- The cross-piece of a scanner gimbal's yoke on a drone. The roll motor turns it, and a side arm is fixed to each end.
- Datum: the crossing point of the gimbal's axes; x across, y aft, z up.
- Roll motor: its rotor face lies at y = 85. It has M2.5 threads, 4.8 deep, at z = ±11, and a 16 mm hub that stands 6 mm forward.
- An 11-wire lead leaves the hub and must reach the end at x = -45.5, protected.
- Side arms: inner faces at x = ±45.5, each with two M2.5 screws at y = 80, z = ±11.
- The scanner sweeps 71 mm round the datum, so bar and screw heads stay behind that.
- Load: 0.93 kg at the datum, at 3 g. 5,000 a year.

A hollow bar can be both beam and cable duct. I use an extruded 6063-T6 section, 10 by 30 mm, sawn to 91 mm; the hollow then costs no machining.

The void is 7 by 17 mm. The motor's 16 mm hub enters it through a hole in the rear wall, and the lead runs inside to the end.

Front and rear walls are 1.5 mm, but top and bottom are 6.5 mm thick. All the screws lie in those solid bands, at z = ±11. The two long motor screws therefore clamp through full metal and cannot crush the tube, and the ends have depth for M2.5 threads.

The load is 27 N at 85 mm from the motor's face, or 2.3 N m. Across screws 22 mm apart that pulls about 105 N, which M2.5 holds easily. The front face lies at y = 75, and with the screw heads about 2.6 mm remain to the scanner's sweep.

The part in CadQuery (millimetres):

```python
"""Yoke bar. The origin is the bar's middle, which lies at y = 80 from the crossing point of the gimbal's axes; x across, y aft, z up."""

import math
import cadquery as cq

PITCH = {2: 0.4, 2.5: 0.45, 3: 0.5}  # ISO metric coarse threads
CLEAR = {2: 2.4, 2.5: 2.9, 3: 3.4}  # ISO 273 clearance holes
SERVO_HIGH = 14
SERVO_HUB_D = 16
SERVO_SCREW_R = 11
HEAD_WIDE = 62
CHEEK_X = HEAD_WIDE / 2 + 0.5
YOKE_X = CHEEK_X + SERVO_HIGH
YOKE_BAR = (10, 30)


def slope(angle):
    return math.tan(math.radians(angle))


def tapped(at, size, depth):
    """A tapped hole's cutter with the drill's point, running along -x from at."""
    r, drill_depth = round(size - PITCH[size], 2) / 2, depth + 3 * PITCH[size]
    return (
        cq.Workplane("XY", origin=at)
        .polyline([
            (0.3, 0),
            (0.3, size / 2),
            (-depth, size / 2),
            (-depth, r),
            (-drill_depth, r),
            (-drill_depth - r * slope(31), 0),
        ])
        .close()
        .revolve(360, (0, 0), (1, 0))
    )


HUB_HOLE = SERVO_HUB_D + 0.2
YOKE_BAR_SCREWS = [(0, side * SERVO_SCREW_R) for side in (1, -1)]

void = cq.Workplane("XY").box(2 * YOKE_X, YOKE_BAR[0] - 3, 17).edges("|X").fillet(0.6)
end_holes = (
    tapped((YOKE_X, 0, SERVO_SCREW_R), 2.5, 7.5)
    .mirror("XY", union=True)
    .mirror("YZ", union=True)
)
aft = cq.Workplane("XZ", origin=(0, YOKE_BAR[0] / 2, 0))
screw_holes = aft.pushPoints(YOKE_BAR_SCREWS).circle(CLEAR[2.5] / 2).extrude(YOKE_BAR[0] + 1)
hub_hole = aft.circle(HUB_HOLE / 2).extrude(2.5)

bar = (
    cq.Workplane("XY")
    .box(2 * YOKE_X, *YOKE_BAR)
    .edges("|X")
    .fillet(1.5)
    .cut(void)
    .cut(end_holes)
    .cut(screw_holes)
    .cut(hub_hole)
)

result = bar
```
